The fastest compound gear of a tiny servo needs its small half: it carries a wheel and drives the next one. Heights are in mm from the underside of the carried wheel.

- Runs free on a fixed 0.8 pin at up to 13,700 rpm, greased; torque 7 N mm.
- Rests on a floor at z -0.25. Another gear sits on its top end at z 1.10. The length affects the stack's 0.05 end play.
- Carried wheel: 0.45 thick, hole with seven slots 0.62 wide, 2.20 across the slots and 1.85 between them.
- Driven wheel: z 0.55 to 1.00, 23 teeth, module 0.3, 25°, shift -1.14, tip 6.76, thinned 0.04. Centres 4.3, ratio 23:7.
- A motor 7.0 across stands 4.3 from the pin, with its face at z -0.15.
- 5,000 pieces a year.

Seven teeth follow from the ratio. At 25° they need a shift of about 0.48 to avoid undercutting, so they have 0.55, with a 2.9 tip.

The blank is stainless 420, turned and reamed, then hobbed from end to end, since a hob couldn't run out beside a wheel made in one piece with it. Over the first 0.45 mm the teeth are turned down to 2.21. They key into the wheel's slots with a 0.01 press, and the full teeth above form the shoulder that stops it.

Below the wheel, the motor leaves a radius of 4.3 - 3.5 = 0.8. The gear therefore stands on a plain hub of 1.5 diameter, 0.25 high, beside the motor.

The bore is 0.81, giving 0.01 of running play. After hardening to 52 HRC the ends are ground, with the length held to 0.005 either way.

CAD program (CadQuery, mm):

```python
"""First pinion."""

import math
import cadquery as cq

MOTOR_LIP = 1
MODULE, PRESSURE_ANGLE, DEDENDUM, HOB_ROUND = 0.3, 25, 1.25, 0.25  # the last two in modules
COUNT, SHIFT, TIP_D, THINNED = 7, 0.55, 2.9, 0.01  # the two gears of a mesh are thinned by its backlash
THIN_FACE, GAP, CAN_GAP = 0.45, 0.1, 0.15
MESH_1 = CAN_GAP - MOTOR_LIP
MESH_2 = MESH_1 + THIN_FACE + GAP
MESH_3 = MESH_2 + THIN_FACE + GAP
FLOOR_A = -MOTOR_LIP - GAP
PIN_A_D = 0.8
PRESS = 0.01
RUNNING = 0.01
HUB_D, EDGE_BREAK = 1.5, 0.05
SEAT_D = 2.2
HUB, HEIGHT = MESH_1 - FLOOR_A, MESH_3 - MESH_1  # hub: under the wheel; height: over the wheel's underside


def polar(radius, angle):
    return radius * math.cos(angle), radius * math.sin(angle)


def toothed(count, shift, tip_d, thinned):
    """The outline of a hobbed gear, with a tooth on +x: involute flanks, and the fillets that the hob's rounded tips leave."""
    slope, rolling, nose = math.radians(PRESSURE_ANGLE), MODULE * count / 2, HOB_ROUND * MODULE
    base, tip, pitch = rolling * math.cos(slope), tip_d / 2, 2 * math.pi / count
    sunk = MODULE * (DEDENDUM - shift) - nose
    aside = (math.pi * MODULE / 2 + thinned) / 2 - (DEDENDUM * MODULE - nose) * math.tan(slope) - nose / math.cos(slope)

    def involute(radius):
        lean = math.acos(base / radius)
        thickness = MODULE * (math.pi / 2 + 2 * shift * math.tan(slope)) - thinned
        return radius, thickness / (2 * rolling) + math.tan(slope) - slope - math.tan(lean) + lean

    def trochoid(normal):
        depth = sunk + nose * math.sin(normal)
        along = depth / math.tan(normal)
        return math.hypot(rolling - depth, along), pitch / 2 - (aside - sunk / math.tan(normal)) / rolling - math.atan2(along, rolling - depth)

    root = [trochoid(math.pi / 2 + (slope - math.pi / 2) * k / 5) for k in range(6)]
    start = root[-1][0]
    flank = [involute(start + (tip - start) * (k / 5) ** 1.5) for k in range(6)]
    fillet = root[:-1] + flank[:1]
    bottom, edge = root[0]

    outline = cq.Workplane("XY").moveTo(*polar(bottom, -edge))
    for k in range(count):
        middle = k * pitch
        rising = [[polar(radius, middle - angle) for radius, angle in curve[1:]] for curve in (fillet, flank)]
        falling = [[polar(radius, middle + angle) for radius, angle in curve[-2::-1]] for curve in (flank, fillet)]
        for points in rising:
            outline = outline.spline(points, includeCurrent=True)
        outline = outline.threePointArc(polar(tip, middle), polar(tip, middle + flank[-1][1]))
        for points in falling:
            outline = outline.spline(points, includeCurrent=True)
        outline = outline.threePointArc(polar(bottom, middle + pitch / 2), polar(bottom, middle + pitch - edge))
    return outline.close()


# From below: the thrust hub, the wheel's seat, the teeth.
seat = SEAT_D + PRESS
turned_away = (
    cq.Workplane("XZ")
    .moveTo(HUB_D / 2, -HUB)
    .lineTo(HUB_D / 2, 0)
    .lineTo(seat / 2 - EDGE_BREAK, 0)
    .lineTo(seat / 2, EDGE_BREAK)
    .lineTo(seat / 2, THIN_FACE)
    .lineTo(TIP_D, THIN_FACE)
    .lineTo(TIP_D, -HUB)
    .close()
    .revolve(360, (0, 0, 0), (0, 1, 0))
)

result = (
    toothed(COUNT, SHIFT, TIP_D, THINNED)
    .extrude(HUB + HEIGHT)
    .translate((0, 0, -HUB))
    .cut(turned_away)
    .faces("<Z")
    .workplane(origin=(0, 0, -HUB))
    .cskHole(PIN_A_D + RUNNING, PIN_A_D + 2 * EDGE_BREAK, 90)
)
```
